Job: the visible ring at the foot of the robot's upper body, 3,000 a year. Heights from the floor, y rearward from the middle.

The ring surrounds a steel floor of 402 × 482 mm, top at 249, with 4.5 mm holes at (±120, ±212), screwed from below. Below 244 a scanner needs its view. The covers above start at 275 and measure 410 × 490 with 68 mm corners; the ring continues their outline.

The front door comes down to 275. Under it hangs a soft safety strip, 6 wide, down to 266. Its centre line runs 18 inside the outline, round both front corners and back to y −163. The strip must not touch when the door is shut.

Two side frames stand on the floor, outer faces at x ±175.5, y −190 to 200. Behind y −150, belt wheels outside them reach x ±190 and down to 267.

Expect knocks from luggage.

A closed ring with a glossy outside and a groove in its top is a moulding. I use ABS with 3 mm walls and 1° draft, open below so that it lifts off its core.

It fills the height from 244 to 274 and leaves 1 mm under the covers. The lower edge hides the rim of the steel floor.

A trough 9 mm wide and 10 mm deep follows the door's safety strip round the corners. The strip has about 1.4 mm at each side and 2 mm below it, so a shut door does not trigger it. The trough's own walls are 2 mm.

The top is open for the frames. The opening is 179 mm from the middle beside the trough, and widens to 195 mm behind y −153, where the belt wheels dip below the sill's top.

Four bosses of 8.4 mm reach down to the floor and take thread-forming screws from below, so no screw shows. A fine seam line runs round the outside at 269: the wall steps in by 0.4 mm there, and is 2.6 mm thick above it.

The model, in build123d:

```python
"""Sill; z = 0 at its lower edge, which is at height 244 in the robot."""

import functools
import math
from build123d import *

def tan(degrees):
    return math.tan(math.radians(degrees))


SIDES = (1, -1)  # right, left
DRAFT, EDGE_DRAFT = 1, 0.6  # moulded walls and edges lean by this
WALL = 3
PILOT = {2.9: 2.3, 3.5: 2.8, 4.2: 3.3}  # holes for thread-forming screws
COLUMN_W, COLUMN_L, COLUMN_R = 410, 490, 68
SILL_Z, SILL_TOP, SILL_SEAM_Z, SILL_SEAM = 244, 274, 269, 0.4
SILL_SCREWS = [(s * 120, t * 212) for s in SIDES for t in SIDES]
DOOR_STEP = 12  # the face of the front (lower) door lies this far inside the column's outline
TROUGH = (9, 10)
TROUGH_WALL = 2
LOWER_EDGE_INSET, TROUGH_BACK = 18, -156
PANEL_FRONT_Y = -157
FRAME_Z = 249
FRAME_X = 175.5
FRAME_Y = (-190, 200)


def face(plane, points, radius=0):
    """A polygon on a plane, its corners rounded."""
    with BuildSketch(plane) as sketch:
        with BuildLine():
            Polyline(*points, close=True)
        make_face()
        if radius:
            fillet(sketch.vertices(), radius)
    return sketch.sketch


def rounded(plane, width, height, radius, centre=(0, 0)):
    with BuildSketch(plane) as sketch:
        with Locations(centre):
            RectangleRounded(width, height, radius)
    return sketch.sketch


def strip(plane, points, thickness, radius):
    """The section of a bent sheet, from the corners of its middle line and the inside radius."""
    with BuildSketch(plane) as sketch:
        with BuildLine() as line:
            FilletPolyline(*points, radius=radius + thickness / 2)
        left, right = (line.wire().offset_2d(thickness / 2, side=side, closed=False) for side in (Side.LEFT, Side.RIGHT))
        ends = [(p, min((right @ 0, right @ 1), key=lambda q: (q - p).length)) for p in (left @ 0, left @ 1)]
        make_face([*left.edges(), *right.edges(), *(Edge.make_line(*pair) for pair in ends)])
    return sketch.sketch


def cones(plane, centres, d, length, draft=DRAFT):
    """Drafted pins that stand on a plane, d at the root."""
    return [Solid.make_cone(d / 2, d / 2 - length * tan(draft), length, plane.shift_origin(plane.from_local_coords(c))) for c in centres]


def pilots(plane, centres, screw, depth):
    """Cored holes for thread-forming screws, in the part that is being built."""
    add(cones(plane, centres, PILOT[screw] + 0.1, depth, EDGE_DRAFT), mode=Mode.SUBTRACT)


def level(z):
    return Plane.XY.offset(z)


def flipped(plane):
    """The same plane with its normal reversed; its second axis changes sign."""
    return Plane(plane.origin, plane.x_dir, -plane.z_dir)


@functools.cache
def column_body(height, edge_r, inset=0):
    """A drafted length of the column's section with a rounded top edge."""
    grow = 0.4 - inset
    with BuildPart() as part:
        extrude(rounded(Plane.XY, COLUMN_W + 2 * grow, COLUMN_L + 2 * grow, COLUMN_R + grow), height - inset, taper=DRAFT)
        fillet(part.edges().group_by(Axis.Z)[-1], edge_r - inset)
    return part.part


def edge_band(z, width, back):
    """The plan of a band under the lower door, round both its corners."""
    x, y = COLUMN_W / 2 - LOWER_EDGE_INSET, LOWER_EDGE_INSET - COLUMN_L / 2
    return strip(level(z), [(-x, back), (-x, y), (x, y), (x, back)], width, COLUMN_R - LOWER_EDGE_INSET - width / 2)


def trough(grow=0):
    """The room in the sill for the lower door's switching edge, or its outer form."""
    band = edge_band(SILL_TOP - SILL_Z, TROUGH[0] + 2 * grow, TROUGH_BACK + grow).face()
    with BuildPart() as part:
        extrude(band if band.normal_at().Z < 0 else -band, TROUGH[1] + grow, taper=DRAFT)
    return part.part


def sill_body():
    height = SILL_TOP - SILL_Z
    with BuildPart() as part:
        add(column_body(height, 4))
        split(bisect_by=level(SILL_SEAM_Z - SILL_Z), keep=Keep.BOTTOM)
        add(column_body(height + SILL_SEAM, 4, SILL_SEAM))
        add(trough(), mode=Mode.SUBTRACT)
    return part.part


height, end, narrow, wide = SILL_TOP - SILL_Z, FRAME_Y[1] + 4, FRAME_X + 3.5, COLUMN_W / 2 - DOOR_STEP + 2
half = [(narrow - 10, -end), (narrow, 18 - end), (narrow, PANEL_FRONT_Y + 4), (wide, PANEL_FRONT_Y + 4), (wide, end)]
with BuildPart() as part:
    add(sill_body())
    add(column_body(height, 4, WALL) - trough(TROUGH_WALL), mode=Mode.SUBTRACT)
    extrude(face(level(height), half + [(-x, y) for x, y in half[::-1]], 3), WALL, dir=(0, 0, -1), mode=Mode.SUBTRACT)
    add(cones(flipped(level(height - WALL)), SILL_SCREWS, 8.4, SILL_TOP - WALL - FRAME_Z))
    pilots(level(FRAME_Z - SILL_Z), SILL_SCREWS, 4.2, SILL_TOP - WALL - FRAME_Z - 1)

result = part.part
```
